Design the tyre for a 165 mm driven wheel on an indoor cleaning robot; it must work without air. It fits a metal drum 37 mm long, 127 mm across at one end and tapering by 1° a side, with six lobes of 4.4 mm radius centred on a 125 mm circle. A flange 136 mm across and 5 mm thick is screwed against each end of the drum. The wheel carries 750 N, drives with up to 13 N m and turns on the spot on wet, smooth floors. The space for it is 70 mm wide, and 20,000 are needed a year.

With no air, the rubber itself must give. Natural rubber, about 19 mm deep from drum to floor, is softened by 54 holes of 5.2 mm that run from sidewall to sidewall, one under every three blocks across the tread. Some 3.6 mm of rubber stays between neighbouring holes.

The bore copies the drum and its lobes, so 13 N m is held by shape as well as by the bond. Recesses of 136.4 mm take the flanges, which overlap the rubber by at least 4.5 mm between the lobes and stop it walking off sideways.

The tyre is about 48 mm wide. Three rows of blocks, with 2 mm grooves round the tyre and 3 mm grooves across it, give water a way out. The outer rows fall away toward rounded shoulders, which eases scrubbing in turns. It is compression moulded; the tread undercuts a plain two-part mould, so that part of the mould opens outward in segments.

The part in build123d (millimetres):

```python
"""Tyre."""

import math
from build123d import *

EDGE = 0.3
TYRE_R, TYRE_HALF = 82.5, 24
BLOCKS, BLOCK_ANGLE, TREAD_CLOCK = 54, 4.6, -0.8
BLOCK_HALF, GROOVE_W, TREAD_DEPTH = 7, 2, 1.3
BAND_HALF, BAND_STEP = 14.5, 0.5  # raised floor of the cross grooves
CROWN_DROP, BLOCK_END = 1.2, 21.2
KNURL_PITCH, KNURL_DEPTH, MIDDLE_KNURLS, SIDE_KNURLS = 1.2, 0.2, 10, 4
SHOULDER, SHOULDER_R = (79.6, 22.2), 5  # corner of the carcass, and its rounding
CUSHION_D, CUSHION_R = 5.2, 75.5  # holes from sidewall to sidewall
COVER_R = 68
FLANGE_T = 5
COVER_GAP = 0.2
SCREWS, SCREW_R, SCREW_CLOCK = 6, 62.5, 5
FILLET = 1.5
RING_HALF, RING_R, LOBE_R, RING_DRAFT = 18.5, 63.5, 4.4, 1


def outline(*corners):
    """A sketch through corners (x, y), or (x, y, radius) where it is rounded."""
    with BuildSketch() as sketch:
        with BuildLine():
            Polyline(*[corner[:2] for corner in corners], close=True)
        make_face()
        for x, y, radius in (corner for corner in corners if len(corner) == 3):
            fillet(sketch.vertices().sort_by_distance((x, y, 0))[0], radius)
    return sketch.sketch


def section(*corners):
    """Half a section through the axle, corners as (r, z)."""
    return Plane.XZ * outline(*corners)


def mirrored(corners):
    return [(x, -y, *radius) for x, y, *radius in reversed(corners)]


def ring_outside():
    """The tyre's seat: a drum with a lobe at each screw, which also keys the tyre."""
    with BuildPart() as seat:
        with BuildSketch(Plane.XY.offset(RING_HALF)) as plan:
            Circle(RING_R)
            with PolarLocations(SCREW_R, SCREWS):
                Circle(LOBE_R)
            fillet(plan.vertices().filter_by(lambda v: math.hypot(v.X, v.Y) < RING_R + 1), FILLET)
        extrude(amount=-2 * RING_HALF, taper=RING_DRAFT)
    return seat.part


def knurl(start, count, crest):
    """Corners of count fine grooves from z = start on; crest gives the block's radius at a z."""
    places = [start + k * KNURL_PITCH / 2 for k in range(2 * count + 1)]
    return [(crest(z) - k % 2 * KNURL_DEPTH, z) for k, z in enumerate(places)]


floor, groove = TYRE_R - TREAD_DEPTH, BLOCK_HALF + GROOVE_W
band_edge, root = floor - CROWN_DROP / 2, CUSHION_R + CUSHION_D / 2 + 0.2
recess = COVER_R + COVER_GAP
carcass = [(RING_R - 2, RING_HALF), (recess, RING_HALF), (recess, RING_HALF + FLANGE_T), (COVER_R + 4, TYRE_HALF, 8), (SHOULDER[0], SHOULDER[1], SHOULDER_R),
           (band_edge - BAND_STEP, BAND_HALF), (band_edge, BAND_HALF), (floor, BLOCK_HALF, 40)]
flank = [(TYRE_R, BLOCK_HALF - 0.1, EDGE), (root, BLOCK_HALF + 0.1)]
middle_block = [*mirrored(flank), *knurl(-MIDDLE_KNURLS * KNURL_PITCH / 2, MIDDLE_KNURLS, lambda z: TYRE_R), *flank]
(r0, z0), (r1, z1) = (TYRE_R - 0.1, groove + 0.1), (TYRE_R - CROWN_DROP, BLOCK_END - 2)
side_knurl = knurl(BAND_HALF - SIDE_KNURLS * KNURL_PITCH, SIDE_KNURLS, lambda z: r0 + (r1 - r0) * (z - z0) / (z1 - z0))
side_block = [(root, groove - 0.2), (r0, z0, EDGE), *side_knurl, (r1, z1, SHOULDER_R), (root, BLOCK_END)]
with BuildPart() as row:
    for block in (middle_block, side_block, mirrored(side_block)):
        revolve(Rot(0, 0, -BLOCK_ANGLE / 2) * section(*block), Axis.Z, BLOCK_ANGLE)
with BuildPart() as tyre:
    revolve(section(*carcass, *mirrored(carcass)), Axis.Z)
    add(ring_outside(), rotation=(0, 0, SCREW_CLOCK - TREAD_CLOCK), mode=Mode.SUBTRACT)
    with PolarLocations(CUSHION_R, BLOCKS):
        Cylinder(CUSHION_D / 2, 2 * TYRE_HALF + 2, mode=Mode.SUBTRACT)
    with PolarLocations(0, BLOCKS):
        add(row.part)

result = tyre.part
```
